Please design the braked carrier that holds a microscope's fine-focus gears inside the left coarse knob; 400 a year. Distances run outward from its brake face, angles from the lay pin.

- **Brake:** a nylon washer, 25 to 36 mm across, presses on that face with 60 N.
- **Bearing:** a fixed brass journal, 13.96 mm, reaching 6.1 mm.
- **Output wheel on the axis:** hub 18 mm from 6.2 to 11.2, teeth 21.4 mm across from there to 13.7. A key must reach its set screw at 9.6 mm, 270°.
- **Lay pin:** 3 x 20 mm, at 13.2 mm radius, outer end at 24.8. Its 6.6 mm pinion starts at 11.2.
- **Link plate:** 41.96 mm across, 2.5 mm thick, seated at 13.9 and centred here. Three M3 knob screws pass through it at 17.5 mm radius, at 70, 180 and 290°, reaching 5 mm further in.

A surrounding ring has a 50 mm bore. Torque reaches 0.5 N m.

Brake, bearing and gear centres all depend on one axis, so the carrier is a single turned cup of 6061. Hard anodising protects the brake face and the bore, which rub whenever coarse focus is used.

The bore steps outward with what it holds: 14 mm on the journal, 19.5 mm around the wheel's hub and 22 mm around its teeth, which leaves them 0.3 mm all round. A rim 1.5 mm high with a 42 mm bore centres the link plate.

The lay pin's hole is 2.97 mm, so the pin presses in and grips over 6.2 mm. An 8 mm pocket around it, 2.9 mm deep, gives the pinion room to reach the output wheel. The hole's position sets the gear centres at 13.2 mm without adjustment.

A 3.4 mm radial hole lets the key reach the wheel's set screw once the carrier is in place. The M3 threads are 6 mm deep for the screws' 5 mm. At 44 mm across, the cup turns 3 mm clear of the surrounding ring.

The part in FreeCAD (millimetres):

```python
"""Gear carrier."""

import math
import FreeCAD as App
import Part
from FreeCAD import Vector

CLEAR = {2.5: 2.9, 3: 3.4, 4: 4.5, 6: 6.6}  # screw clearance holes
PITCH = {2.5: 0.45, 3: 0.5, 4: 0.7, 5: 0.8, 6: 1}
M3_SHORT = 6
TIGHT = -0.03


def polar(r, angle):
    return r * math.cos(math.radians(angle)), r * math.sin(math.radians(angle))


PIN_D = 3
JOURNAL_D = 14
GEAR_M = 0.4
SMALL_Z = 14
LARGE_Z = 52
LAY_R = GEAR_M * (SMALL_Z + LARGE_Z) / 2
CARRIER_AT = 61.2
HUB_AT = 67.4
WHEEL_AT = 72.4
LINK_AT = 75.1
CARRIER_T = LINK_AT - CARRIER_AT
GEAR_FLOOR = WHEEL_AT - CARRIER_AT - 0.2
LINK_D = 42
LAY_ROOM = 8
KNOB_HOLES = [polar(17.5, a) for a in (70, 180, 290)]
HUB_SET = 3.4
CARRIER = ([(43, 0), (44, 0.5), (44, CARRIER_T + 1.5)],
           [(JOURNAL_D, 0), (JOURNAL_D, 5.7), (19.5, 5.7), (19.5, GEAR_FLOOR), (22, GEAR_FLOOR), (22, CARRIER_T), (LINK_D, CARRIER_T), (LINK_D, CARRIER_T + 1.5)])


def turned(outside, bore=()):
    """A round piece. A bore that ends on diameter 0 is blind."""
    first, last = outside[0][1], outside[-1][1]
    inside = [*bore, (0, last)] if bore and bore[-1][0] == 0 else bore or [(0, first), (0, last)]
    points = [Vector(d / 2, 0, z) for d, z in dict.fromkeys([*outside, *inside[::-1]])]
    profile = Part.Face(Part.makePolygon(points + points[:1]))
    return profile.revolve(Vector(0, 0, 0), Vector(0, 0, 1), 360)


def drilled(d, depth, tap=0, tapped=0):
    """A hole down from z = 0, with the drill's point, tapped to a depth if tap is given."""
    mouth = [(tap, -tapped), (tap, 0)] if tap else []
    return turned([(0, -depth - 0.3 * d), (d, -depth), (d, -tapped), *mouth])


def tapped(d, depth):
    return drilled(d - PITCH[d], depth + 3 * PITCH[d], d, depth)


carrier = turned(*CARRIER)
for x, y in KNOB_HOLES:
    carrier = carrier.cut(tapped(3, M3_SHORT).translated(Vector(x, y, CARRIER_T)))
carrier = carrier.cut(Part.makeCylinder((PIN_D + TIGHT) / 2, CARRIER_T, Vector(LAY_R, 0, 0)))
carrier = carrier.cut(Part.makeCylinder(LAY_ROOM / 2, CARRIER_T - GEAR_FLOOR, Vector(LAY_R, 0, GEAR_FLOOR)))
# the way in for the output wheel's set screw
carrier = carrier.cut(Part.makeCylinder(CLEAR[3] / 2, 25, Vector(0, 0, HUB_AT + HUB_SET - CARRIER_AT), Vector(0, -1, 0)))

result = carrier.removeSplitter()
Part.show(result)
```
